The lowest point of a 113-litre spray tank is closed by this cap. The operator takes it off by hand to rinse out the tank.

- Neck: points down, 96 mm outside thread with 2 mm pitch, 16 mm long, 74 mm mouth. The tank's flat underside begins at the neck's root.
- Seal: a foam ring, 93.4 × 84 mm and 4 mm thick, squeezed by 30 % against the neck's end.
- The outlet valve screws into the middle with a G3/4 thread on a swivel nut and has a 36 mm collar. A hose ties it to the pumps, and a lead ties the level switch to the aircraft.
- A level switch and a drain plug, both M12 × 1.5 with 14 mm hexagons, must reach the liquid through the neck's mouth.
- Pressure: under half a metre of liquid at up to 2 g.
- Liquid fertiliser, herbicide and wet gloves.

Quantity: 200 a year.

Three fittings have to pass through a 74 mm mouth. With the valve in the middle, the two M12 ports sit 30 mm out: their edges at 36 mm just clear the mouth's 37 mm radius, and their hexagons clear the valve's collar.

Acetal machines cleanly, holds threads and stands up to fertiliser. At 200 a year the cap is turned from bar, since a mould with a large inside thread wouldn't pay.

The floor is 6.2 mm thick, which gives over three turns of G3/4 and four of M12. Screwed on, it sits 2.8 mm from the neck's end, so the 4 mm foam is squeezed by 30 %. Above a relief groove, 10.8 mm of thread gives five turns. The cap's top stays 3 mm off the tank, so it never holds the seal open. Nothing solid stops the cap at 30 %: the operator turns it 0.6 of a turn past the foam's first touch. Another 0.9 of a turn would land the neck on the ledge under the groove, with the foam down to 1 mm.

The rim is 110 mm across, with twelve milled flutes for wet gloves. They leave 4 mm of wall outside the thread.

The hose and the lead keep the cap from turning. So the tank is first drained through the valve, then the valve's swivel nut is undone and the switch's lead unplugged, and only then does the cap come off by hand.

The model, in FreeCAD:

```python
"""Sump cap. It carries the outlet valve, the level switch and a plug that lets out the last drops; its rim is fluted for the hand.
Z points up and counts from the ground under the aircraft: the neck's end is at 159, the tank's underside at 175."""

import FreeCAD as App
import Part
from FreeCAD import Vector

DRAIN_D = 96
DRAIN_Z = 159
DRAIN_PITCH = 2
GASKET_T = 2.8
SUMP_CAP_D, SUMP_CAP_Z, SUMP_PORT_X = 110, (150, 172), 30
SUMP_FLUTES, SUMP_FLUTE_D, SUMP_FLUTE_R = 12, 12, 58
G34 = (26.44, 1.814)
UP = Vector(0, 0, 1)


def both(half):
    return -half, half


def spun(profile):
    """Revolves (radius, height) corners about an axis."""
    points = [Vector(radius, 0, height) for radius, height in profile]
    return Part.Face(Part.makePolygon(points + points[:1])).revolve(Vector(0, 0, 0), UP, 360)


SUMP_FLOOR = DRAIN_Z - GASKET_T
SUMP_RELIEF = (SUMP_FLOOR + 1, SUMP_FLOOR + 5)
SUMP_MINOR = DRAIN_D - 1.08 * DRAIN_PITCH
SUMP_CAP_PROFILE = [(SUMP_CAP_D / 2 - 3, SUMP_CAP_Z[0]), (SUMP_CAP_D / 2, SUMP_CAP_Z[0] + 3), (SUMP_CAP_D / 2, SUMP_CAP_Z[1] - 0.5),
                    (SUMP_CAP_D / 2 - 0.5, SUMP_CAP_Z[1])]

r, port, (low, high) = DRAIN_D / 2, G34[0] / 2, SUMP_RELIEF
cap = spun([(port, SUMP_CAP_Z[0]), *SUMP_CAP_PROFILE, (r, SUMP_CAP_Z[1]), (r, high), (r + 0.5, high), (r + 0.5, low), (SUMP_MINOR / 2, low),
            (SUMP_MINOR / 2, SUMP_FLOOR), (port, SUMP_FLOOR)])
for x in both(SUMP_PORT_X):
    cap = cap.cut(Part.makeCylinder(6, SUMP_FLOOR - SUMP_CAP_Z[0], Vector(x, 0, SUMP_CAP_Z[0])))
flute = Part.makeCylinder(SUMP_FLUTE_D / 2, SUMP_CAP_Z[1] - SUMP_CAP_Z[0], Vector(SUMP_FLUTE_R, 0, SUMP_CAP_Z[0]))
for k in range(SUMP_FLUTES):
    cap = cap.cut(flute.rotated(Vector(0, 0, 0), UP, 360 * k / SUMP_FLUTES))

result = cap
Part.show(result)
```
